- Outer shell of the oil tank round a garage jack's cylinder. The oil is at air pressure.
- Datum: the front nut's flange face. The rear block's shoulder is 133.5 mm behind it.
- At each end an 81.4 mm spigot enters the shell, 9 mm long in front and 10.5 mm at the rear. Each carries an O-ring of 2 mm cord, in a groove that starts 2.5 mm from the front face and 5.3 mm from the rear one.
- Inside are the 58 mm cylinder and, for 13 mm behind the front spigot, a 66 mm sleeve.
- The ram draws 200 ml, and the rear suction ports must stay covered. Their upper edges lie 29.5 mm below the cylinder's axis.
- Moving pin heads pass 43.5 mm from the centre plane on both sides.
- Filling is from above, through an 8 mm push-in rubber plug with a 14 mm head, between 82 and 133 mm from the datum.
- The nut is tightened against the cylinder, not the shell.
- 8,000 a year, in wet workshops.

With no pressure to hold, a thin shell will do, and the pin heads leave little room for more. It is drawn S235 tube, 84 mm outside with a 1.2 mm wall, which clears the heads by 1.5 mm. The 81.6 mm bore slides over the spigots with 0.2 mm of play. Drawn tube of this size is commonly allowed ±0.4 mm, so it must be ordered with the bore held to 81.6 ± 0.1 mm.

Between the spigots the ring of oil is 2,587 mm² by 114 mm. Less the sleeve, that is about 285 ml, so at least 85 ml remains when the ram is out if the tank is full. Up to the suction ports' upper edges the oil's section is 436 mm², which over 114 mm makes about 50 ml, so they stay covered.

The shell is 132.5 mm long, 1 mm less than its gap. It floats on the two O-rings and is never clamped when the nut is tightened. Each end is bored out to 82.8 mm and tapers to the bore within 1.4 mm, so that the O-rings enter without being cut and then seal on the plain bore.

The 8 mm filler hole is drilled 103.5 mm from the front end, within the gap for filling. Powder coat protects the outside.

CAD program (OpenSCAD, mm):

```openscad
/*
Reservoir. z runs rearward from the shell's front end, 0.5 mm behind the nut's flange face; x points up.

SHAFT_AT, BLOCK_X and FILL_X are places on the jack, measured rearward from its front axle.
SHAFT_AT's second figure and RAM_Z are heights above the floor.
*/

$fn = 96;

SHAFT_AT = [476, 138];
ARM_LOW = -13.7;
CRANK = 92;
CRANK_LAG = 19;
PULL_L = 137;
CROSS_FLAT = 15;
RAM_Z = 58;
BLOCK_X = 553;
// holds 285 ml; the ram takes 199
TANK_D = 84;
TANK_WALL = 1.2;
TANK_SEAT = 1.5;
TANK_FLOAT = 0.5;
NUT_FLANGE = 12;
FILL_X = 522;
FILL_D = 8;

function point_at(origin, length, angle) = origin + length * [cos(angle), sin(angle)];

function crank_at(arm) = point_at(SHAFT_AT, CRANK, CRANK_LAG - arm - 90);

function crosshead_x(arm) =
    let (p = crank_at(arm))
    p[0] - sqrt(pow(PULL_L, 2) - pow(p[1] - RAM_Z, 2));

NUT_X = round(crosshead_x(ARM_LOW)) + CROSS_FLAT + 2;
TANK_X = NUT_X + NUT_FLANGE + TANK_FLOAT;
TANK_L = BLOCK_X - TANK_SEAT - TANK_FLOAT - TANK_X;
TANK_BORE = TANK_D - 2 * TANK_WALL;

// Each end has a lead-in for its O-ring.
module tank_blank() {
    r = TANK_D / 2;
    bore = TANK_BORE / 2;
    rotate_extrude($fn = 192)
        polygon([
            [bore + 0.6, 0],
            [r, 0],
            [r, TANK_L],
            [bore + 0.6, TANK_L],
            [bore, TANK_L - 1.4],
            [bore, 1.4]
        ]);
}

module fill_hole() {
    translate([0, 0, FILL_X - TANK_X])
        rotate([0, 90, 0])
            cylinder(d = FILL_D, h = TANK_D);
}

difference() {
    tank_blank();
    fill_hole();
}
```
